- Front of a watertight camera drum: three windows in a row, with the camera behind the middle one and a lamp behind each other. 60 a year.
- Datum: the plate's middle, x across, y up.
- Drum: flat front 116 x 68, open over x ±47, y ±29, with a sealing cord in its face; M3 threads at (±53.5, 0 and ±17).
- Windows: glass discs 30 x 3, thickness within 0.2, at x 0 and ±32. Light needs 19 clear.
- A bezel lies on the front and holds the glass; M3 at (±16, ±10), entering by 4.1.
- From behind, M3 entering by up to 4.5: camera posts at (±15, ±15), lamp boards at (±32, ±22.5).
- Each lamp board gives off about 5 W.
- 3 m of sewage, and knocks.

The lamps need a wall that carries their heat outside, so the plate is anodised 6061 and the boards lie straight on its back. It is milled from plate in two set-ups, 116 x 66 x 8 mm.

The glass varies by 0.4 mm, and must not be clamped hard. Its seat is therefore 3.3 mm deep, more than the thickest disc, and a rubber ring of 3 mm cord presses the disc against the bezel. The ring's groove goes 2.05 mm deeper. Discs of 2.8 to 3.2 mm leave the cord 2.55 to 2.15 mm, a squeeze of 15 to 28 %.

Under the groove 2.65 mm of metal remains, with a 19 mm aperture. The threads from behind are blind: their drill stops 1.9 mm short of the front, so no screw makes a leak. The six drum screws pass outside the drum's seal.

The part in CadQuery (millimetres):

```python
"""Face plate."""

import cadquery as cq

SIDES = (-1, 1)
PITCH = {2: 0.4, 3: 0.5, 4: 0.7, 5: 0.8, 6: 1.0, 8: 1.25, 10: 1.5, 16: 1.5, 27: 1.5}
CLEAR = {2: 2.4, 3: 3.4, 4: 4.5, 5: 5.5, 6: 6.6}
DRUM_L = 116
FACE_H = 66
FACE_T = 8
BEZEL_T = 1.9
WINDOW_PITCH = 32
GLASS_D = 30
GLASS_T = 3
APERTURE = 19
WINDOW_RING = 22
WINDOW_GROOVE = 2.05
GLASS_SEAT_D = GLASS_D + 0.2
GLASS_SEAT = GLASS_T + 0.3
WINDOWS = [k * WINDOW_PITCH for k in (-1, 0, 1)]
FACE_SCREWS = [(s * 53.5, z) for s in SIDES for z in (-17, 0, 17)]
BEZEL_SCREWS = [(a * WINDOW_PITCH / 2, b * 10) for a in SIDES for b in SIDES]  # close to the windows, whose rings then lift the bezel by 0.03 at most
CAMERA_POSTS = [(a * 15, b * 15) for a in SIDES for b in SIDES]
LAMP_BOARD_SCREWS = [(0, -22.5), (0, 22.5)]


def tapped(face, points, m, grip):
    """Blind threads for screws that reach grip deep."""
    return (
        face.pushPoints(points)
        .hole(m, grip + 1.6 * PITCH[m])
        .pushPoints(points)
        .hole(round(m - PITCH[m], 1), grip + 3.2 * PITCH[m])
    )


window_centres = [(x, 0) for x in WINDOWS]

plate = (
    cq.Workplane("XY")
    .box(DRUM_L, FACE_H, FACE_T, centered=(True, True, False))
    .edges("|Z")
    .fillet(11)
    .faces(">Z")
    .workplane(origin=(0, 0, FACE_T))
    .pushPoints(window_centres)
    .cboreHole(APERTURE, GLASS_SEAT_D, GLASS_SEAT)
    .faces(">Z")
    .workplane(offset=-GLASS_SEAT, origin=(0, 0, FACE_T))
    .pushPoints(window_centres)
    .circle(GLASS_SEAT_D / 2)
    .circle(WINDOW_RING / 2)
    .cutBlind(-WINDOW_GROOVE)
    .faces(">Z")
    .workplane(origin=(0, 0, FACE_T))
    .pushPoints(FACE_SCREWS)
    .hole(CLEAR[3])
)
plate = tapped(plate.faces(">Z").workplane(origin=(0, 0, FACE_T)), BEZEL_SCREWS, 3, 6 - BEZEL_T)
plate = tapped(
    plate.faces("<Z").workplane(origin=(0, 0, 0)),
    CAMERA_POSTS + [(s * WINDOW_PITCH + x, y) for s in SIDES for x, y in LAMP_BOARD_SCREWS],
    3,
    4.5,
)

result = plate
```
